At the front of a jack's lift arm, two 10 mm steel cheeks stand with their inner faces 62 mm apart. A 19.92 mm pin passes through 20 mm holes in both and carries the saddle's bracket. Design the piece that holds the cheeks apart and ties them together round that pin.

From the pin's axis, the cheeks reach 27 mm down and 24 mm forward and up. The saddle's stem hangs over the middle of the pin and ends 16.5 mm above its axis; the arm swings 64 degrees under it. The rated load is 19.6 kN, and when it sits on the saddle's edge, 57 mm to one side, it tries to load one cheek more than the other and rack the pair. The pin must slide in after the arm has been welded and painted. One per arm, 2,000 a year.

A plain tube round the pin ties the cheeks where the load enters, and being concentric with the pin it keeps the same gap to the stem at every arm angle. It is sawn from S355 tube to 62 mm, with square ends, and welded to both cheeks.

The outside is 30 mm. That leaves 1.5 mm under the saddle's stem, so there is no room for a larger stock size, and at least 9 mm of cheek round the tube for the weld fillet.

The wall is 4 mm, enough to weld to the 10 mm cheeks, and leaves a 22 mm bore. That is 1 mm clear all round the pin. The reamed holes in the cheeks carry the pin; the tube need not be machined inside, and a little weld distortion or paint in its bore does not stop the pin. The holes themselves leave the pin only 0.08 mm of play, so they must be reamed after welding and masked for painting.

CAD program (OpenSCAD, mm):

```openscad
// Nose tube.

$fn = 96;

CHEEK_T = 10;
CHEEK_Y = 41;
NOSE_TUBE_D = 30;
NOSE_TUBE_WALL = 4;

eps = 0.01;

d = NOSE_TUBE_D;
bore = NOSE_TUBE_D - 2 * NOSE_TUBE_WALL;
length = 2 * (CHEEK_Y - CHEEK_T);

difference() {
    cylinder(d = d, h = length);
    translate([0, 0, -eps])
        cylinder(d = bore, h = length + 2 * eps);
}
```
